A child pushes this piece into a gear case to hang a leg's rocker on it, and may pull it out again later; no tools. The case has a boss with a 5.1 mm deep hole, 3.5 mm across, in which three crush ribs leave 3.3 mm between them. The rocker's eye, bored 5 mm, 8.6 mm across and 3.4 mm thick, must swing freely on the boss's face through about 40° and stay on. It can load the peg sideways with 30 N if somebody holds the leg. Nothing may stand more than 14 mm above the boss, where leads pass. Used indoors and dry. Eight a toy, so 1.6 million a year.

Push fit, bearing and handle can be one ABS moulding. I draw it along its axis, so that no mould seam crosses the surface on which the rocker turns.

The shank is 3.4 mm where the ribs grip, 0.1 mm tight, and 3.25 mm at its tip. The tip slips between the ribs and lines the peg up before the child has to push. I estimate 30 N to seat it, to be tested.

The journal is 4.8 mm across and 3.8 mm long, which leaves the eye 0.4 mm endwise. Its shoulder stops on the boss, so pushing harder can't clamp the rocker. A 7.8 mm flange keeps the eye on, and an 8 mm tab gives the fingers a hold; the whole stands 13.7 mm high.

A 1.4 mm core prevents sink marks. At the shoulder, 30 N at 1.9 mm bends the shank with about 15 MPa.

The part in FreeCAD (millimetres):

```python
"""Pivot peg."""

from math import radians, tan
import FreeCAD as App
import Part
from FreeCAD import Vector

DRAFT = 1
PLAY = 0.2  # on the diameter of running fits, and along pins
LEAD_IN = 0.3
TIGHT = 0.1
PILOT_PLAY = 0.05
CRUSH_LEAD = 0.4
PEG_GRIP = 3.2
EYE_T = 3.4
PUSH_D = 3.4  # the shank, where the ribs grip it
JOURNAL_D, FLANGE_D, FLANGE_T, TAB_W, TAB_T, TAB_L = 4.8, 7.8, 1.9, 7.4, 2.2, 8
PIVOT_SHANK_L = 5
PEG_CORE_D = 1.4
PIN_H = EYE_T + 2 * PLAY


def taper(d, length, angle=DRAFT / 2):
    """A round boss or hole with draft: d across at Z = 0, and narrower toward Z = length."""
    end = d / 2 - abs(length) * tan(radians(angle))
    return Part.makeCone(d / 2, end, abs(length), Vector(0, 0, 0), Vector(0, 0, length))


def push_pin(d, grip, length):
    """A push fit's pin, down from its shoulder on Z = 0: full size where the ribs grip it, then a pilot that just clears them."""
    land, pilot = CRUSH_LEAD + grip, (d - TIGHT - PILOT_PLAY) / 2
    pin = Part.makeCylinder(d / 2, land, Vector(0, 0, -land))
    return pin.multiFuse([
        Part.makeCone(pilot, d / 2, LEAD_IN, Vector(0, 0, -land - LEAD_IN)),
        Part.makeCylinder(pilot, length - land - 2 * LEAD_IN, Vector(0, 0, LEAD_IN - length)),
        Part.makeCone(pilot - LEAD_IN, pilot, LEAD_IN, Vector(0, 0, -length)),
    ])


journal = PIN_H
shank = PIVOT_SHANK_L

# The tab is a wedge that narrows along Y, stood up along Z
inset = TAB_L * tan(radians(DRAFT))
tab = Part.makeWedge(
    -TAB_W / 2, 0, -TAB_T / 2, -TAB_T / 2 + inset, -TAB_W / 2 + inset,
    TAB_W / 2, TAB_L, TAB_T / 2, TAB_T / 2 - inset, TAB_W / 2 - inset,
)
tab.rotate(Vector(0, 0, 0), Vector(1, 0, 0), 90)
tab.translate(Vector(0, 0, journal + FLANGE_T))
top = journal + FLANGE_T + TAB_L
ends = [e for e in tab.Edges if e.BoundBox.ZMin > top - 0.01 and e.BoundBox.XLength < 0.01]
tab = tab.makeFillet(2.8, ends)

part = push_pin(PUSH_D, PEG_GRIP, shank).multiFuse([
    taper(JOURNAL_D, -journal).translated(Vector(0, 0, journal)),
    Part.makeCylinder(FLANGE_D / 2, FLANGE_T, Vector(0, 0, journal)),
    tab,
]).removeSplitter()
part = part.cut(taper(PEG_CORE_D, shank + journal).translated(Vector(0, 0, -shank)))  # cored against sinks

result = part
Part.show(result)
```
